Needed: the link between a vertical measuring ram and the toothed belt that lifts it. Datum: ram axis at the top face of its end cap, z up.

- Cap: flat top, x and y ±50, with M6 threads at x −24.8, y 26 and 38.
- Belt: 25 mm wide, running vertically. Its back lies in the plane x −34.8, centred on y 82.
- A bought clamp plate, 50 mm wide and 60 mm high, presses the belt on from the left. Its centre is at z 21, and its M5 x 16 screws stand at ±19 mm in y and ±20 mm in z. The plate is 8 mm thick.
- A seal housing 42 mm across stands on the ram's axis.
- Belt force: 508 N, up or down.
- One per machine, 30 a year.

The belt runs 32 mm outside the cap, so the lug is a small bracket: a foot on the cap and a block beside it for the clamp.

The foot is 14 mm thick and 20 mm wide. The worst section is at the outer screw, 44 mm from the belt: 508 x 44 / (13.4 x 14² / 6) = 51 MPa, far below what 6061-T6 takes. The foot begins at y 20, which keeps its corner about 4 mm off the seal housing.

The clamp block is 54 mm high, so its lower end hangs 6 mm below the cap's top. It stands 4 mm clear of the cap's side there. Its 20 mm thickness takes M5 threads 10 mm deep without breaking through.

At this number I mill it from bar. All its holes run in only two directions.

CAD program (CadQuery, mm):

```python
"""Belt lug. Origin on the ram's axis at the lower end of its tube, z up: the cap's top face is at z = 2415 (CAP_TOP)."""

import math
import cadquery as cq

LEFT = (-1, 0, 0)
UP = (0, 0, 1)
RAM_W = 100
RAM_L = 2400
POST_W = 30
POST_X = 130
POST_Y = 62
POST_WEB = 20
Z_BELT_Y = POST_Y + POST_WEB
FITTING_T = 15
BELT_PITCH = 5
PITCH_LINE = 0.57
BELT_T = 1.7
DRUM_TEETH = 24
AXLE_Z = 60
CLAMP_W = 50
CLAMP_T = 8


def tip_radius(teeth):
    return teeth * BELT_PITCH / math.pi / 2 - PITCH_LINE


STRAND = tip_radius(DRUM_TEETH) + BELT_T  # from the drum's axis to the back of the long belt
Z_BELT_X = -(POST_X - POST_W / 2) + AXLE_Z


def tapped_hole(d, depth, pitch):
    """The cutter for a blind tapped hole down the z of its place, with the drill's point."""
    drill = round(d - pitch + 0.001, 1)
    bottom = depth + 2.5 * pitch
    point = drill / 2 / math.tan(math.radians(59))
    return (
        cq.Workplane("XZ")
        .polyline([
            (0, 0),
            (d / 2, 0),
            (d / 2, -depth),
            (drill / 2, -depth),
            (drill / 2, -bottom),
            (0, -bottom - point),
        ])
        .close()
        .revolve(360, (0, 0), (0, 1))
        .val()
    )


PITCH = {3: 0.5, 4: 0.7, 5: 0.8, 6: 1, 8: 1.25, 10: 1.5, 12: 1.75}
CLEARANCE = {3: 3.4, 4: 4.5, 5: 5.5, 6: 6.6, 8: 9, 10: 11, 12: 13.5}

CAP_TOP = RAM_L + FITTING_T
Z_LUG_X, Z_LUG_Z, LUG_FOOT = (Z_BELT_X + STRAND, Z_BELT_X + STRAND + 20), (CAP_TOP - 6, CAP_TOP + 48), 14
Z_CLAMP_AT = cq.Plane(origin=(Z_LUG_X[0], Z_BELT_Y, sum(Z_LUG_Z) / 2), xDir=UP, normal=LEFT)
LUG_SCREWS = [(sum(Z_LUG_X) / 2, y) for y in (26, 38)]

heel, back, foot = RAM_W / 2 + 4, Z_BELT_Y + CLAMP_W / 2, CAP_TOP + LUG_FOOT
mid_x = sum(Z_LUG_X) / 2

part = (
    cq.Workplane("YZ", origin=(Z_LUG_X[0], 0, 0))
    .polyline([
        (20, CAP_TOP),
        (heel, CAP_TOP),
        (heel, Z_LUG_Z[0]),
        (back, Z_LUG_Z[0]),
        (back, Z_LUG_Z[1]),
        (heel - 6, Z_LUG_Z[1]),
        (heel - 6, foot),
        (20, foot),
    ])
    .close()
    .extrude(Z_LUG_X[1] - Z_LUG_X[0])
)
# the two inner corners
part = part.edges(cq.selectors.NearestToPointSelector((mid_x, heel, CAP_TOP))).fillet(4)
part = part.edges(cq.selectors.NearestToPointSelector((mid_x, heel - 6, foot))).fillet(4)

# M6 screws down through the foot
lug_holes = (
    cq.Workplane("XY", origin=(0, 0, foot + 0.2))
    .pushPoints(LUG_SCREWS)
    .circle(CLEARANCE[6] / 2)
    .extrude(-LUG_FOOT - 0.4)
)

# M5x16 screws of the belt clamp
clamp_tap = tapped_hole(5, math.ceil(16 - CLAMP_T + 1.5 * PITCH[5]), PITCH[5])
clamp_holes = (
    cq.Workplane(Z_CLAMP_AT)
    .rarray(40, 38, 2, 2)
    .eachpoint(lambda loc: clamp_tap.moved(loc), useLocalCoordinates=True, combine=True)
)

result = part.cut(lug_holes).cut(clamp_holes)
```
